Meals, bottles and towels ride in the upper compartment of a delivery robot, and this is the tub that holds them: boxes 280 wide, 360 deep and 230 high, 150 N in all, with spills and daily wiping. Measured from the compartment's mid-height over the axle (x right, y rearward, z up), its mouth fits from behind through a wall at y -169 to -166 with an opening 333 × 328 mm, corner radius 26.5, and must squeeze a foam seal, whose free face is at y -172.7, by 1.3 mm. It slides in over a cross bar (y 37.5 to 62.5, top at z -163.8) and is held by a rear sheet at y 209 with 3.5 mm tapping screws at x ±136, z ±107.5; a lamp with an M12 stem goes through the back at x 0, z 115.5, and 3,000 are made a year.

Nothing may leak and nothing should catch a cloth, so the tub is one ABS moulding without joints. Walls are 3 mm, corners 20 mm in radius inside, and the edge round the back 12 mm.

A tub this deep needs draft to leave its core. Half a degree opens it from 320 × 315 at the back by 3.3 mm on each side at the mouth. That also slopes the floor forwards, so liquid collects at the front, away from the lamp. The mouth's outside fits the wall's opening with 0.25 mm of play a side and ends at y -174, where it squeezes the foam. The inside is 373 mm deep.

The same draft would leave the sloping underside off the cross bar. Five skids, 60 mm apart, therefore run back level with the mouth's lower edge and end just behind the bar. The tub slides in on them without tipping.

Four cored bosses, 7 mm tall, meet the rear sheet. The lamp's hole is 12.4 mm.

The model, in build123d:

```python
"""Upper liner."""

import math
from functools import cache
from build123d import *

WALL = 3
DRAFT = 0.5
RIB = 1.7
SIDES = (-1, 1)
JAMB_Y = -169
BAY_W = 320
BAY_R = 20
BAY_BACK = 199
UPPER_BAY = (610, 315)
LINER_FRONT = JAMB_Y - 5
LINER_FLARE = (BAY_BACK - LINER_FRONT) * math.tan(math.radians(DRAFT))
LINER_BOSS_X, LINER_BOSS_IN, LAMP_DOWN = 136, 50, 42
SKID_PITCH, SKID_END, SKID_DROP = 60, 70, LINER_FLARE + WALL  # skids under the tub, level with its mouth's lower edge
FRAME_BACK = 209
X, Y, Z = Vector(1, 0, 0), Vector(0, 1, 0), Vector(0, 0, 1)
UP = (Align.CENTER, Align.CENTER, Align.MIN)
CUT = Mode.SUBTRACT


def tan(degrees):
    return math.tan(math.radians(degrees))


def at(point, way=Z, across=None):
    """A place whose z points along way."""
    way = Vector(way)
    return Location(Plane(point, x_dir=across if across is not None else (Y if abs(way.X) > 0.9 else X), z_dir=way))


def grid(a, b):
    return [(s * a / 2, t * b / 2) for s in SIDES for t in SIDES]


def across_y(y):
    """The plane at that y, with x to the right and z up; it looks toward the front."""
    return Plane.XZ.offset(-y)


def pins(points, way, d, length, mode=Mode.ADD, end_d=None):
    """Cylinders, or cones that end in end_d, from each point along way."""
    with Locations(*[at(p, way) for p in points]):
        if end_d is None:
            Cylinder(d / 2, length, align=UP, mode=mode)
        else:
            Cone(d / 2, end_d / 2, length, align=UP, mode=mode)


def holes(points, way, d, depth, end_d=None):
    pins(points, way, d, depth, CUT, end_d)


def bosses(tips, way, length, screw):
    """Drafted bosses from their tips to a wall that lies length away, cored for a tapping screw."""
    d, bore, depth = 2 * screw + 0.2, round(0.8 * screw, 1), length + 1
    pins(tips, way, d, length + WALL / 2, end_d=d + 2 * (length + WALL / 2) * tan(0.6))
    holes(tips, way, bore, depth, end_d=bore - 2 * depth * tan(DRAFT))


def rounded(plane, w, h, r, *centres):
    with BuildSketch(plane) as outline:
        with Locations(*(centres or [(0, 0)])):
            if r >= min(w, h) / 2:
                SlotOverall(max(w, h), min(w, h), rotation=90 * (h > w))
            elif r:
                RectangleRounded(w, h, r)
            else:
                Rectangle(w, h)
    return outline.sketch


def shape(plane, *corners):
    """A polygon on the plane; a third number rounds that corner."""
    if sum(a[0] * b[1] - b[0] * a[1] for a, b in zip(corners, corners[1:] + corners[:1])) < 0:
        corners = corners[::-1]
    with BuildSketch(plane) as outline:
        Polygon(*[c[:2] for c in corners], align=None)
        for c in corners:
            if len(c) > 2:
                fillet(outline.vertices().sort_by_distance((*c[:2], 0))[0], c[2])
    return outline.sketch


def both_sides(plane, *corners):
    """A polygon from its right half."""
    return shape(plane, *corners, *[(-c[0], *c[1:]) for c in corners[::-1]])


def drafted(sketch, amount, taper, mode=Mode.ADD):
    """Extrudes a sketch with its sides leaning in by taper."""
    face = sketch.face()
    place = at(face.center(), face.normal_at())
    solid = Solid.extrude_taper(face.moved(place.inverse()), Z * abs(amount), taper)
    add((solid if amount > 0 else solid.mirror(Plane.XY)).moved(place), mode=mode)


def bay_section(y, bay, grow, z=0):
    """A compartment's outline at y, grown on all sides."""
    return rounded(across_y(y), BAY_W + 2 * grow, bay[1] + 2 * grow, BAY_R + grow, (0, z))


@cache
def liner_body(bay, grow):
    with BuildPart() as body:
        drafted(bay_section(LINER_FRONT, bay, LINER_FLARE + grow), amount=LINER_FRONT - BAY_BACK - grow, taper=DRAFT)
        fillet(body.edges().group_by(Axis.Y)[-1], 12 + grow)
    return body.part


def liner_bosses(bay):
    return grid(2 * LINER_BOSS_X, bay[1] - 2 * LINER_BOSS_IN)


def liner(bay):
    """A tub about the compartment's mid-height, open to the front."""
    stand, sole = FRAME_BACK - BAY_BACK - WALL, -bay[1] / 2 - SKID_DROP
    with BuildPart() as tub:
        add(liner_body(bay, WALL))
        skid = both_sides(Plane.XY.offset(sole), (RIB / 2 + (SKID_END - LINER_FRONT) * tan(DRAFT), LINER_FRONT), (RIB / 2, SKID_END))
        for k in range(-2, 3):  # they rise out of the floor's draft without a step, and slide in over the cross bar
            extrude(skid.moved(Pos(k * SKID_PITCH, 0, 0)), amount=WALL - 0.5)
        add(liner_body(bay, 0), mode=CUT)
        bosses([(x, FRAME_BACK, z) for x, z in liner_bosses(bay)], -Y, stand, 3.5)
        pins([(0, FRAME_BACK, 0)], -Y, 5.5, stand + 1, end_d=6)  # root of the sprue
        holes([(0, BAY_BACK, bay[1] / 2 - LAMP_DOWN)], Y, 12.4, WALL)
    return tub.part


@cache
def make_upper_liner():
    return liner(UPPER_BAY)


result = make_upper_liner()
```
